We need a guard for the fan inlet under a window cleaning robot. It keeps cloth, fingers and anything over 4 mm out of the fan.

Heights are from the glass, positions from the inlet's axis. The chassis underside is at 13 mm, with a 26.4 mm inlet in it. Three bosses hang from it, ending at 7.5 mm, on a radius of 27 mm at 30, 150 and 270 degrees, with 1.75 mm pilot holes.

The guard sits in a suction cavity, free to 45 mm from the axis. Everything, fixings included, stays 3 mm off the glass. About 4 l/s of damp air passes, and the loss should stay under 100 Pa. If a cloth blocks the guard, it sees the fan's full 3,600 Pa toward the chassis. 60,000 a year.

The air must pass easily while a blocked guard stays put. I make it a shallow moulded ABS dish, 64 mm across, with a 1.8 mm face that rests on the three bosses.

Ninety-one 3 mm holes in five rings round a centre hole give 643 mm², about 1.2 times the inlet. At 4 l/s the air moves at 6 m/s, which should cost about 60 Pa. The rings end at 22 mm radius, clear of the screws at 27.

Fully blocked, the dish takes 3,600 Pa x 0.0032 m² = 12 N, and that pushes it onto its bosses, not off them. The rim stops 0.2 mm short of the chassis, so the bosses alone set the height and no grit over 0.2 mm slips round the side.

The face lies 5.7 mm off the glass; the 1.8 mm screw heads leave 3.9. The wall leans 2 degrees and the edge has a 1.5 mm radius. All holes run along the mould's pull, so it needs no slides.

The part in CadQuery (millimetres):

```python
"""Inlet grille."""

from math import cos, radians, sin, tan
import cadquery as cq

THIN = 1.8
SMALL_CLEAR = 2.5
DECK_Z = 13
GRILLE_D, GRILLE_Z, GRILLE_HOLE, GRILLE_PITCH, GRILLE_RINGS, GRILLE_PCD = 64, 5.7, 3, 4.4, 5, 54
GRILLE_SCREWS = [(GRILLE_PCD / 2 * cos(radians(a)), GRILLE_PCD / 2 * sin(radians(a))) for a in (30, 150, 270)]


def post(d, z0, z1, angle=0.6):
    """A round boss or core pin of diameter d at z0, which narrows toward z1."""
    return (
        cq.Workplane("XZ")
        .polyline([(0, z0), (d / 2, z0), (d / 2 - abs(z1 - z0) * tan(radians(angle)), z1), (0, z1)])
        .close()
        .revolve(360, (0, 0, 0), (0, 1, 0))
    )


top, rim = GRILLE_Z + THIN, DECK_Z - 0.2
grille = (
    post(GRILLE_D, rim, GRILLE_Z, 2)
    .faces("<Z").edges().fillet(1.5)
    .cut(post(GRILLE_D - 2 * THIN, rim, top, 2))
)

floor = cq.Workplane("XY", origin=(0, 0, GRILLE_Z))
for ring in range(GRILLE_RINGS + 1):
    grille = grille.cut(
        floor.polarArray(ring * GRILLE_PITCH, 0, 360, max(1, 6 * ring)).circle(GRILLE_HOLE / 2).extrude(THIN)
    )
grille = grille.cut(floor.pushPoints(GRILLE_SCREWS).circle(SMALL_CLEAR / 2).extrude(THIN))

result = grille
```
